Behind an underwater robot's housing, a bracket takes the tether. I need its left side plate, 60 a year. Datum is the foot of the housing's rear wall; distances go back and up.

The wall is upright to 137, then leans forward, 101 up for 170 forward, with an outside bend radius of 14.4. The plate is welded to it. A hood between 300 and 470 back, with its top at 207, and a sloping floor from 8 up at the wall to 67 up at 465 back join this plate to its partner, 170 away. A G 1/2 water coupling (thread 21) passes through at 438 back, 177 up.

A dead robot is dragged out by a 3.25 t bow shackle, pin 19, in this plate alone: 3.3 kN, up to 30° off line. The shackle must swing back and up, clear of the hood. The robot, 480 kg, is also hoisted by this eye and its partner's together.

A sideways pull is what sizes this plate, since the eye has to stand behind the hood where nothing braces it. The eye's centre is 515 mm back and 91 up. Its neck is 60 mm high, with 41 mm between it and the pull. The side component, 1.65 kN, gives 68 N m on 60 × 9.53²/6 = 908 mm³, or 75 MPa; the direct pull adds 5. Hoisting asks less: 480 kg is 4.7 kN, so 2.35 kN an eye, or 2.7 kN with the sling's legs 30° off line. So 9.53 mm S235 plate is ample, and welds easily.

Ahead of the neck, hood and floor turn the two plates into a box; from there to the wall the floor makes them a channel. The root follows the wall for its full upright height, wraps the bend and runs 40 mm up the slope, so that an upward pull does not peel the weld from its top end.

The eye's hole is 22 mm for the 19 mm pin, with 19 mm of steel round it. The coupling's hole is 21.5 mm. The piece is flat, so the laser cuts all of it.

CAD program (CadQuery, mm):

```python
"""Water inlet cheek. y points back and z up; the foot of the housing's rear wall is at y = 1430, z = 370.88, and x = 0 is the middle of the plate's thickness."""

import cadquery as cq

T5 = 4.76
T6 = 6.35
T10 = 9.53
T16 = 15.88
G12 = 20.96
CHASSIS_Z = (95, 355)
HOUSING_Y = (530, 1430)
FLOOR_Z = CHASSIS_Z[1] + T16
SHOULDER_Z = 508
DECK_Y = (607, 1260)
DECK_Z = 609
BEND = {T5: 6, T6: 8}
REAR_T = T6
HOOD_Y = (1730, 1900)
HOOD_Z = (434, 578)
CHEEK_T, CHEEK_HORN = T10, 40  # for hoisting the robot by its eyes; how far the root runs up the rear slope
WATER_COUPLING = (1868, 548)  # y and z, in the left cheek
RECOVERY_EYE, EYE_D, EYE_R = (1945, 462), 22, 30  # for a 3.25 t bow shackle, EN 13889
LARGE = (25, G12, 27, 17, 26, 38)


def way(size):
    """The hole for a bulkhead fitting."""
    return size[1] + 0.5


def make_tether_cheek():
    """Its eye stands clear behind the hood, so that the recovery bridle can pull back or up; its root wraps the shoulder and pulls along the rear slope"""
    root, (front, rear), top, (y, z) = HOUSING_Y[1], HOOD_Y, HOOD_Z[1], RECOVERY_EYE
    shoulder = cq.Vector(0, root, SHOULDER_Z)
    horn = shoulder + (cq.Vector(0, DECK_Y[1], DECK_Z) - shoulder).normalized() * CHEEK_HORN

    # corners (y, z, radius)
    corners = [
        (root, FLOOR_Z, 0),
        (rear, z - EYE_R, 60),
        (y + EYE_R, z - EYE_R, EYE_R - 1),
        (y + EYE_R, z + EYE_R, EYE_R - 1),
        (rear + 4, z + EYE_R, 12),
        (rear + 4, top + 4, 14),
        (front, top + 4, 20),
        (1640, horn.z + 6, 60),
        (horn.y, horn.z + 6, 3),
        (horn.y, horn.z, 0),
        (root, SHOULDER_Z, BEND[REAR_T] + REAR_T),
    ]
    cheek = (
        cq.Workplane("YZ")
        .polyline([c[:2] for c in corners])
        .close()
        .extrude(CHEEK_T / 2, both=True)
    )
    for cy, cz, r in corners:
        if r:
            cheek = cheek.edges(cq.selectors.NearestToPointSelector((0, cy, cz))).fillet(r)

    eye = (
        cq.Workplane("YZ")
        .pushPoints([RECOVERY_EYE])
        .circle(EYE_D / 2)
        .extrude(CHEEK_T, both=True)
    )
    return cheek.cut(eye)


coupling = (
    cq.Workplane("YZ")
    .pushPoints([WATER_COUPLING])
    .circle(way(LARGE) / 2)
    .extrude(CHEEK_T, both=True)
)

result = make_tether_cheek().cut(coupling)
```
